- Keeps loose cables off a drive shaft inside a robot's forearm.
- The shaft is 20 mm across and turns at up to 4,230 rpm.
- Datum: the floor of a round socket in the aluminium gear case, 32.25 mm across and 20 mm deep, centred on the shaft. A shaft seal, 32 mm across, lies flush in this floor.
- Cables of 5 to 18 mm lie along and across the shaft up to about 520 mm from there. They move a little as the arm works.
- A motor stands beside the shaft from 20 to 255 mm. Its flat side is 12.8 mm from the shaft's axis at its flange, which ends at 34 mm. Behind that it is 13.8 mm away, from 175 mm on 16.3 mm, and from 227 mm on 17.1 mm. It is fitted after the guard, and slides in along it from 90 mm further out.
- Nothing supports the guard at its far end.
- No load but its own weight and the cables.
- 800 a year, two in each arm.

A plain tube does this job, with a steel strip over part of its opening. I saw it from 6061 tube, 32 mm outside and 28 mm in bore, which leaves 4 mm all round the shaft. At 600 mm it covers the cables' 520 mm, and it weighs only 0.3 kg, so it can stand out from its socket unsupported. It is glued in; 0.25 mm of play leaves room for the adhesive. The adhesive goes on the tube, from 5 to 20 mm, so that it is wiped away from the seal.

In a socket only 20 mm deep, that play also lets the tube lean: by 7 mm at its free end, where the shaft is 4 mm away, and by 3 mm at the motor's far end. So a bush that slips between shaft and tube must centre the free end until the adhesive has set. Then it comes out.

A full tube would hit the motor: its radius is 16 mm, and the motor is 12.8 mm away. So one side is milled off at 11.5 mm from the axis, which opens the tube but clears both motor and shaft by more than 1 mm. The first 20 mm stay round for the socket.

The opening is 16 mm wide and runs to 360 mm, as the motor reaches to 345 mm while it goes in. Up to 175 mm the motor then covers it, with at most 2.3 mm between them. Beyond that the opening can't stay bare, as the shaft lies only 1.5 mm behind it. Beside the motor the gap grows to 4.8 mm, and from 227 mm to 5.6 mm, where a 5 mm cable would slip in. From 255 to 360 mm the motor covers nothing, and even an 18 mm cable that lies along the opening would sink in almost 5 mm. Laying the cables clear isn't enough, as they move.

So a strip closes it: stainless steel, 0.5 mm thick, 22 mm wide and 210 mm long, with its edges deburred. It is glued over the opening from 150 to 360 mm, on the flats 3 mm wide that the milling leaves on each side, before the guard is fitted. Its outside is then 12 mm from the axis. The motor's flange stays short of it, at 124 mm or less, and the rest of the motor passes it at 13.8 mm or more. At 360 mm a gap of 2 mm stays between the strip and the tube's bore, too little for a 5 mm cable. Once the motor is in, a cable tie round guard and strip at 300 mm backs the adhesive.

CAD program (FreeCAD, mm):

```python
"""Shaft guard."""

import FreeCAD as App
import Part
from FreeCAD import Vector

GUARD, GUARD_FOOT, GUARD_FLAT, GUARD_OPEN = (32, 28, 600), (32.25, 20), 11.5, 360  # a tube keeps the cables off each shaft; its flat clears the motor beside it
GUARD_STRIP = (22, 0.5, 150)  # of stainless steel, glued over the opening where the motor leaves it bare: width, thickness, where it begins

outside, bore, length = GUARD
width, thickness, start = GUARD_STRIP

guard = Part.makeCylinder(outside / 2, length).cut(Part.makeCylinder(bore / 2, length))
guard = guard.cut(Part.makeBox(outside, outside, GUARD_OPEN - GUARD_FOOT[1], Vector(GUARD_FLAT, -outside / 2, GUARD_FOOT[1])))
# the strip, drawn as one with the tube; a cable tie at 300 backs its adhesive
guard = guard.fuse(Part.makeBox(thickness, width, GUARD_OPEN - start, Vector(GUARD_FLAT, -width / 2, start)))

result = guard
Part.show(result)
```
